An optical encoder on the back of a servo motor needs a lid against water jets and oil mist. Datum: the lid's sealing face; distances rearward, x and y from the axis, y toward the socket.

- Rear bracket, 1.2 ahead: flat face; step 48.8 across and 0.8 high; M2.5 threads at (26.2, 16.2) and quarter turns; hole 3 across, 1.5 deep, at radius 25.4, 31.7° from x; open pockets for the tie screws' heads round (26.6, -16.4) and quarter turns, from radius 27.7 outward
- Gasket between them, 1.5 thick when free, which must not be crushed
- Inside: board 47 across; its parts reach 19.5; toward the socket a cable chute, 10.8 wide, reaches 25.7 from the axis and 17 back
- Encoder socket on top, centred at 11.6, seat 29.3 from the axis: flange 21.6 x 12.6 x 1.6, neck 9, O-ring of 9 bore and 1 cord, two 2.2 x 6 thread-forming screws 8.2 either side
- M5 screws on a 70 circle, on the diagonals, are driven past it
- Room: 60 square, 33 long
- Must fit one way only
- 100,000 lids a year

A deep lid with a socket seat and screw bosses is a moulding job. PBT with 30% glass resists oil, keeps its shape under a gasket, and gives the thread-forming screws a firm hold.

The lid is 22.1 long with an end wall of 1.8, which leaves 0.8 over the board's parts. Corner grooves let the M5 key pass. Walls have 1° of draft so that the core pulls straight.

Four ribs reach 1.2 ahead of the sealing face and land on the bracket. They stop the gasket at 1.2, a fifth of squeeze, as long as the screws are driven to no more than 0.15 N m, and centre the lid round the step with 0.2 of play a side. That torque pulls about 300 N on each screw (0.15 / (0.2 x 0.0025)): at most 85 MPa on a foot of 1.6 x 2.2, and 108 on the long rib's narrower tip. 0.4 N m would put up to 230 MPa on a foot and crush it. One rib is 1.5 longer and finds the hole in the bracket, so the lid seats one way only.

The screw heads sit in open pockets at 15.6 instead of on the end. The socket's seat has a recess 0.8 deep for its O-ring, and blind holes in bosses, so its screws open no leak.

CAD program (CadQuery, mm):

```python
"""Encoder cover. Origin on its sealing face; +z points ahead, to the bracket, so the lid's body lies at negative z.
BRACKET_END, COVER_START, LENGTH, COVER_SEAT and SOCKET_AT count rearward from the motor's mounting face, 76.4 ahead of the origin."""

import cadquery as cq
from math import atan2, cos, degrees, radians, sin, tan

BRACKET_END = 75.2
COVER_START = 76.4
LENGTH = 98.5
BODY = 59.5
FLAT = 38.4
GROOVE_R = 6.5
TIE_AT = (26.6, -16.4)
TIE_POCKET_R = 3.3
COVER_SCREW_AT = (26.2, 16.2)
SMALL_HOLE = 2.9
CORE_DRAFT = 4
MOULD_DRAFT = 0.5
ROOT_R = 0.5
GLAND_DEPTH = 0.8
GLAND_W = 1.3
COVER_DRAFT, COVER_EDGE_R, COVER_END_R, COVER_WALL = 1, 2, 1.5, 1.8
COVER_SEAT, COVER_SEAT_R, COVER_POCKET, COVER_POCKET_R = 92, 0.4, (22.3, 12), 3.5
STOP_RIB, STOP_RIB_R, LOBE_CORE_AT, LOBE_CORE_R = (1.6, 2.2), 24.6, (25.9, -15.4), 2
COVER_KEY_H = 1.5
SOCKET_AT, SOCKET_SEAT = 88, 29.3
SOCKET_FLANGE = (21.6, 12.6, 1.6)
SOCKET_NECK = (9, 3)
SOCKET_SCREW_X = 8.2
SOCKET_SCREW_L = 6
SOCKET_PILOT = 1.85
SOCKET_BOSS = (4.4, 23.2)
SOCKET_PAD = (14, 27.1)
RIB_TURN = degrees(atan2(COVER_SCREW_AT[1], COVER_SCREW_AT[0]))


def slope(angle, depth):
    return depth * tan(radians(angle))


def turned(point, angle):
    a = radians(angle)
    return point[0] * cos(a) - point[1] * sin(a), point[0] * sin(a) + point[1] * cos(a)


def pattern(point, count=4):
    """A point and its copies at even steps round the shaft."""
    return [turned(point, k * 360 / count) for k in range(count)]


def body_section(edge, grow=0):
    half, inner = BODY / 2 + grow, FLAT / 2 + grow + 0.01
    return (
        cq.Sketch()
        .rect(2 * half, 2 * half)
        .rarray(FLAT + BODY, FLAT + BODY, 2, 2)
        .rect(BODY - 2 * grow, BODY - 2 * grow, mode="s")
        .reset()
        .vertices()
        .filter(lambda v: max(abs(v.X), abs(v.Y)) < inner)
        .fillet(GROOVE_R - grow)
        .reset()
        .vertices()
        .filter(lambda v: max(abs(v.X), abs(v.Y)) > half - 0.01)
        .fillet(edge)
        .reset()
    )


def corner_pockets(corner, radius):
    """Four pockets that each take away one lobe of the body, from a rounded inner corner outward."""
    size = 4 * radius + 6
    return (
        cq.Sketch()
        .push(pattern((corner[0] + size / 2, corner[1] + size / 2)))
        .rect(size, size)
        .reset()
        .vertices()
        .fillet(radius)
        .reset()
    )


def drafted(section, depth):
    """A section drawn rearward from the sealing face, narrowing by the cover's draft."""
    rim = section.faces().val().outerWire()
    end = rim.offset2D(-slope(COVER_DRAFT, depth), "intersection")[0]
    end = end.moved(cq.Location((0, 0, -depth)))
    return cq.Workplane(obj=cq.Solid.makeLoft([rim, end], True))


COVER_L = LENGTH - COVER_START
SOCKET_PLANE = cq.Plane(origin=(0, SOCKET_SEAT, COVER_START - SOCKET_AT), xDir=(1, 0, 0), normal=(0, 1, 0))


def cover_room():
    """The inside of the encoder cover, between the screw bosses"""
    depth, seat = COVER_L - COVER_WALL, COVER_START - COVER_SEAT
    outline = (
        body_section(0.5, -COVER_WALL)
        .push(pattern(COVER_SCREW_AT))
        .circle(SMALL_HOLE / 2 + COVER_WALL + 0.3, mode="s")
        .reset()
        .push(pattern(TIE_AT))
        .circle(TIE_POCKET_R + 2.2, mode="s")
        .reset()
        .clean()
        .vertices()
        .fillet(1)
        .reset()
    )
    room = drafted(outline, depth).faces("<Z").edges().fillet(ROOT_R)
    end_wall = (0, 0, -depth)

    step = depth + seat + COVER_WALL
    corner = [c - COVER_WALL - slope(CORE_DRAFT, step) for c in COVER_POCKET]
    pockets = (
        cq.Workplane("XY", origin=end_wall)
        .placeSketch(corner_pockets(corner, COVER_POCKET_R + COVER_WALL))
        .extrude(step, taper=CORE_DRAFT)
    )

    # stop ribs, from the end wall to the rim
    lean = slope(MOULD_DRAFT, depth)
    ribs = (
        cq.Workplane("XY", origin=end_wall)
        .polarArray(STOP_RIB_R - lean, RIB_TURN, 360, 4)
        .rect(4, STOP_RIB[1] + 2 * lean, centered=(False, True))
        .extrude(depth, taper=MOULD_DRAFT)
    )

    # pad under the socket's O-ring, and bosses for its screws
    pad = (
        cq.Workplane("XY", origin=(0, SOCKET_PAD[1], -depth))
        .rect(SOCKET_PAD[0], 4, centered=(True, False))
        .extrude(depth + COVER_START - SOCKET_AT + SOCKET_PAD[0] / 2, taper=COVER_DRAFT)
    )
    boss_section = (
        cq.Sketch()
        .push([(x, SOCKET_BOSS[1] + 4) for x in (-SOCKET_SCREW_X, SOCKET_SCREW_X)])
        .rect(SOCKET_BOSS[0], 8)
        .reset()
        .vertices()
        .fillet(1.2)
        .reset()
    )
    bosses = (
        cq.Workplane("XY", origin=end_wall)
        .placeSketch(boss_section)
        .extrude(depth + COVER_START - SOCKET_AT + SOCKET_BOSS[0] / 2, taper=MOULD_DRAFT)
    )
    return room.cut(pockets).cut(ribs).cut(pad).cut(bosses)


def cover_screw_holes():
    depth = COVER_SEAT - COVER_START
    hole = cq.Solid.makeCone(
        SMALL_HOLE / 2, SMALL_HOLE / 2 + slope(MOULD_DRAFT, depth), depth, pnt=cq.Vector(0, 0, -depth)
    )
    return cq.Workplane("XY").pushPoints(pattern(COVER_SCREW_AT)).eachpoint(lambda loc: hole.moved(loc))


def tie_lobe_cores():
    """Blind cores that keep the cover's wall even over the tie screws"""
    depth = COVER_L - COVER_WALL
    core = cq.Solid.makeCone(
        LOBE_CORE_R - slope(COVER_DRAFT, depth), LOBE_CORE_R, depth, pnt=cq.Vector(0, 0, -depth)
    )
    return cq.Workplane("XY").pushPoints(pattern(LOBE_CORE_AT)).eachpoint(lambda loc: core.moved(loc))


def socket_seat():
    """Flat seat, neck hole, O-ring seat and blind pilot holes for the encoder socket"""
    flange = cq.Sketch().rect(SOCKET_FLANGE[0] + 0.4, SOCKET_FLANGE[1] + 0.4).vertices().fillet(5.7).reset()
    return (
        cq.Workplane(SOCKET_PLANE)
        .placeSketch(flange)
        .extrude(1)
        .pushPoints([(0, 0)])
        .circle(SOCKET_NECK[0] / 2 + 0.1)
        .extrude(-SOCKET_NECK[1])
        .pushPoints([(0, 0)])
        .circle(SOCKET_NECK[0] / 2 + GLAND_W)
        .extrude(-GLAND_DEPTH)
        .pushPoints([(-SOCKET_SCREW_X, 0), (SOCKET_SCREW_X, 0)])
        .circle(SOCKET_PILOT / 2)
        .extrude(-(SOCKET_SCREW_L - SOCKET_FLANGE[2] + 0.5))
    )


def cover_wall():
    """The cover up to the screws' seats, with a round on their edge."""
    wall = drafted(body_section(COVER_EDGE_R), COVER_SEAT - COVER_START)
    return wall.faces("<Z").edges().fillet(COVER_SEAT_R)


lean = slope(COVER_DRAFT, COVER_SEAT - COVER_START)
pocket = [c + lean for c in COVER_POCKET]


def at_pocket_end(v):
    x, y = sorted((abs(v.X), abs(v.Y)), reverse=True)
    return (abs(y - pocket[1]) < 0.01 and x > BODY / 2 - 1) or (abs(x - pocket[0]) < 0.01 and y > FLAT / 2 - 1)


top = (
    body_section(COVER_EDGE_R)
    .face(corner_pockets(pocket, COVER_POCKET_R - lean), mode="s")
    .reset()
    .vertices()
    .filter(at_pocket_end)
    .fillet(COVER_EDGE_R)
    .reset()
)
cover = (
    drafted(top, COVER_L)
    .faces("<Z")
    .edges()
    .fillet(COVER_END_R)
    .union(cover_wall())
    .cut(cover_room())
    .cut(cover_screw_holes())
    .cut(tie_lobe_cores())
)

# the ribs' feet centre the cover on the bracket's step and limit the gasket's squeeze; one is longer, so that it seats one way only
feet = (
    cq.Workplane("XY")
    .polarArray(STOP_RIB_R, RIB_TURN, 360, 4)
    .rect(*STOP_RIB, centered=(False, True))
    .extrude(COVER_START - BRACKET_END)
)
key = (
    cq.Workplane("XY", origin=(0, 0, COVER_START - BRACKET_END))
    .transformed(rotate=(0, 0, RIB_TURN))
    .center(STOP_RIB_R + STOP_RIB[0] / 2, 0)
    .rect(*STOP_RIB)
    .extrude(COVER_KEY_H, taper=CORE_DRAFT)
)

result = cover.union(feet).union(key).cut(socket_seat())
```
